Datum: pivot pin's axis at mid-width; forward, up and sideways in mm.

- Sprung catch for a shoe cleat's tail on a pedal. The tail steps in from above and leaves sideways when twisted.
- Cleat: nub of 6 radius, tip 0.3 behind the pin; ledge tops just under 13 up. The catch must retreat over 2.
- Pin: 4.1 across, between arms 17.9 to each side.
- Body stops, 15.1 to 17.9 sideways: a ledge 1 up, 5 to 8.4 forward, and its upright rear face, which ends 4.2 below the pin.
- Tension screw: passes 7.8 above the pin and falls 25 degrees rearward. Its 7.8 head bears 10.4 behind the pin along the screw; 4.4 collar; two 0.2 nibs under the head click each half turn.
- Nut plate on that screw: 4-wide pointer, visible from outside, 2 of travel; it sweeps from 5.1 behind the pin to 0.9 ahead along the screw.
- Spring coils: 9.8 across, within 14.4 each side.
- 150 N up at the lip; 300 N screw pull.
- Mud; 80,000 yearly.

One folded sheet can be lip, hinge and spring anchor. I use 2 mm S355 from a progressive die. The window's end is broached and the ramp ground while it is soft, then the jaw is case-hardened against wear.

The lip's edge stands 1.5 mm forward of the pin, so a 150 N pull opens it with only 225 N mm. Its notch is 1.9 mm deep. A 10-degree swing draws the lower edge back 2.3 mm, enough to free the nub. A 30-degree ramp lets the tail push in from above.

The ears measure 34.8 mm over their faces. Fingers land on the body's ledge when closed, and heels meet its rear face when open.

The tail slopes down to an end wall square to the screw, with a click slot. A 4.4 mm window guides the pointer beside a marked scale. The strips beside it see about 300 N x 7 mm / 4.8 mm³ = 440 MPa, above the plain sheet's yield. They rely on the hard case and need testing.

CAD program (CadQuery, mm):

```python
"""Jaw. The origin lies 17.7 mm forward of the pivot pin's axis, at mid-width; x forward, y sideways, z up."""

import cadquery as cq
from math import cos, radians, sin, tan

LUG_END = -12.7
LUG_TOP = 1
LUG_UNDER = -4.2
PIN_X = -17.7
SHEET, BEND_R = 2, 1.6
LIP_Z = 15
NOTCH_X, NOTCH_R = 18.1, 6.4
RAMP_H, RAMP_ANGLE = 1.7, 30  # the cleat's tail slides down the jaw's front edge
JAW_FLAT, JAW_HALF, SHOULDER_SLOPE = 11.3, 17.4, 35
JAW_FRONT, JAW_BACK, EAR_R, EAR_HOLE = -16.2, -22.6, 4.3, 4.3
FINGER_TIP, FINGER_TOP, FINGER_ROOT, HEEL_Z, JAW_SWING = -10.4, 4.2, 5.7, -6.4, 10  # the lip goes back 2.3 at its lower edge and 2.6 at its upper
HEEL_X = PIN_X + (LUG_END - PIN_X) * cos(radians(JAW_SWING)) + LUG_UNDER * sin(radians(JAW_SWING))
TAIL_SLOPE, TAIL_HALF, FLARE_X, FLARE_END, FLARE_Y = 27, 5.8, -30.5, -23.3, 10.1
WINDOW_IN, PUNCHED_L, WINDOW_W, WINDOW_R = -22.3, 5.8, 4.4, 0.8
WINDOW_OUT, WINDOW_L = -7.6, 8  # the window's outer part runs into the knee, and counts along the screw
MARK_X, MARK_Y, MARK_STEP, MARKS, MARK_L, MARK_W, MARK_DEPTH = -4.2, 4, 1.8, 3, 1.8, 0.6, 0.2  # ticks on both sides of the window
SCREW_SLOPE, SCREW_ABOVE, WALL_ALONG, WALL_HOLE = 25, 7.8, -10.4, 4.6
CLICK_L = 7.6
CLICK_W = 2.5
ADJUSTER = cq.Plane(cq.Location((PIN_X, 0, 0), (0, -SCREW_SLOPE, 0)))  # x along the tension screw
WALL = cq.Plane(ADJUSTER.toWorldCoords((WALL_ALONG, 0, SCREW_ABOVE)), ADJUSTER.zDir, ADJUSTER.xDir * -1)  # z out of the jaw's end wall
TAIL = cq.Plane(cq.Location((JAW_BACK - (BEND_R + SHEET) * tan(radians(TAIL_SLOPE / 2)), 0, LIP_Z), (0, -TAIL_SLOPE, 0)))
WALL_FOOT = WALL.toWorldCoords((-TAIL_HALF - 1, 0, 0))
KNEE = WALL.origin + WALL.xDir * ((TAIL.origin - WALL.origin).dot(TAIL.zDir) / WALL.xDir.dot(TAIL.zDir))
TAIL_PROFILE = [(p.x, p.z) for p in (WALL_FOOT, KNEE, TAIL.origin)] + [(JAW_BACK + 1, LIP_Z), (JAW_BACK + 1, WALL_FOOT.z)]
SHOULDER_Z = LIP_Z - (JAW_HALF - JAW_FLAT) * tan(radians(SHOULDER_SLOPE))
ARCH_PROFILE = [(-JAW_HALF, HEEL_Z), (-JAW_HALF, SHOULDER_Z), (-JAW_FLAT, LIP_Z), (JAW_FLAT, LIP_Z), (JAW_HALF, SHOULDER_Z), (JAW_HALF, HEEL_Z)]


def pressing(skin, trim):
    """A sheet under the faces of skin, as far as they lie in trim, with its cut edges square to its faces."""
    pieces = []
    for face in skin.vals():
        for piece in face.intersect(trim.val()).Faces():
            inward = -SHEET if piece.normalAt().dot(face.normalAt()) > 0 else SHEET
            pieces.append(piece.thicken(inward))
    return cq.Workplane().newObject(pieces).combine()


def bent_jaw():
    """The jaw's folded sheet."""
    # eye, heel that ends the swing, finger that stops the closed jaw
    ears = (
        cq.Workplane("XZ", origin=(0, 20, 0))
        .moveTo(PIN_X - EAR_R, 0)
        .threePointArc(
            (PIN_X - EAR_R * cos(radians(30)), -EAR_R * sin(radians(30))),
            (PIN_X - EAR_R * cos(radians(60)), -EAR_R * sin(radians(60))),
        )
        .lineTo(HEEL_X, HEEL_Z)
        .lineTo(HEEL_X, LUG_TOP)
        .lineTo(FINGER_TIP, LUG_TOP)
        .lineTo(FINGER_TIP, FINGER_TOP)
        .lineTo(JAW_FRONT, FINGER_ROOT)
        .lineTo(JAW_FRONT, LIP_Z + 1)
        .lineTo(JAW_BACK, LIP_Z + 1)
        .lineTo(JAW_BACK, LIP_Z - 1)
        .close()
        .extrude(40)
    )
    for x, z, radius in [
        (HEEL_X, HEEL_Z, 0.7),
        (HEEL_X, LUG_TOP, 0.7),
        (FINGER_TIP, LUG_TOP, 0.7),
        (FINGER_TIP, FINGER_TOP, 1.2),
        (JAW_FRONT, FINGER_ROOT, 2),
    ]:
        ears = ears.edges(cq.selectors.NearestToPointSelector((x, 0, z))).fillet(radius)

    # flare, window, and round end wall with the screw's hole and click slot
    tail = (
        cq.Workplane("XY", origin=(0, 0, -10))
        .moveTo(-35, TAIL_HALF)
        .lineTo(FLARE_X, TAIL_HALF)
        .tangentArcPoint((FLARE_END, FLARE_Y), relative=False)
        .lineTo(JAW_BACK + 1, FLARE_Y)
        .lineTo(JAW_BACK + 1, 0)
        .lineTo(-35, 0)
        .close()
        .extrude(30)
        .mirror("XZ", union=True)
    )
    window = (
        cq.Workplane("XY", origin=(WINDOW_IN - PUNCHED_L / 2, 0, KNEE.z))
        .placeSketch(cq.Sketch().rect(PUNCHED_L, WINDOW_W).vertices().fillet(WINDOW_R))
        .extrude(20)
    )
    wall = cq.Workplane(WALL).workplane(offset=-5)
    rounding = wall.center(-5, 0).rect(10, 20).extrude(10).cut(wall.circle(TAIL_HALF + 0.1).extrude(10))
    tail = (
        tail.cut(window)
        .cut(rounding)
        .cut(wall.circle(WALL_HOLE / 2).extrude(10))
        .cut(wall.slot2D(CLICK_L, CLICK_W, 90).extrude(10))
    )

    arch_block = (
        cq.Workplane("YZ", origin=(-40, 0, 0))
        .polyline(ARCH_PROFILE)
        .close()
        .extrude(40)
        .edges("|X")
        .edges("not(<Z)")
        .fillet(BEND_R + SHEET)
    )
    tail_block = (
        cq.Workplane("XZ", origin=(0, 20, 0))
        .polyline(TAIL_PROFILE)
        .close()
        .extrude(40)
        .edges("|Y")
        .edges("not(<Z or >X)")
        .fillet(BEND_R + SHEET)
    )
    arch_sheet = pressing(arch_block.faces("not(<Z or |X)"), ears)
    tail_sheet = pressing(tail_block.faces("not(<Z or >X or |Y)"), tail)

    notch = cq.Workplane("XY", origin=(NOTCH_R - NOTCH_X, 0, LIP_Z)).circle(NOTCH_R).extrude(-SHEET)
    pin_hole = cq.Workplane("XZ", origin=(PIN_X, 20, 0)).circle(EAR_HOLE / 2).extrude(40)
    return arch_sheet.union(tail_sheet).cut(notch).cut(pin_hole)


blank, ramp = bent_jaw(), RAMP_H * tan(radians(RAMP_ANGLE))

# ramp round the notch and along the lip
notch_ramp = cq.Solid.makeCone(
    NOTCH_R - ramp, NOTCH_R + ramp, 2 * RAMP_H, cq.Vector(NOTCH_R - NOTCH_X, 0, LIP_Z - 2 * RAMP_H)
)
lip_ramp = (
    cq.Workplane("XZ", origin=(0, JAW_HALF, 0))
    .polyline([(JAW_FRONT - ramp, LIP_Z), (JAW_FRONT + ramp, LIP_Z - 2 * RAMP_H), (JAW_FRONT + ramp, LIP_Z)])
    .close()
    .extrude(2 * JAW_HALF)
)

# the window's outer end
window_end = (
    cq.Workplane(cq.Plane(ADJUSTER.toWorldCoords((WINDOW_OUT + WINDOW_L / 2, 0, SCREW_ABOVE)), ADJUSTER.xDir, ADJUSTER.zDir))
    .placeSketch(cq.Sketch().rect(WINDOW_L, WINDOW_W).vertices().fillet(WINDOW_R))
    .extrude(10)
)

# tension scale
scale = (
    cq.Workplane(TAIL)
    .center(MARK_X, 0)
    .rarray(MARK_STEP, 2 * MARK_Y, MARKS, 2)
    .slot2D(MARK_L, MARK_W, 90)
    .extrude(-MARK_DEPTH, taper=45)
)

result = blank.cut(cq.Workplane(obj=notch_ramp)).cut(lip_ramp).cut(window_end).cut(scale)
```
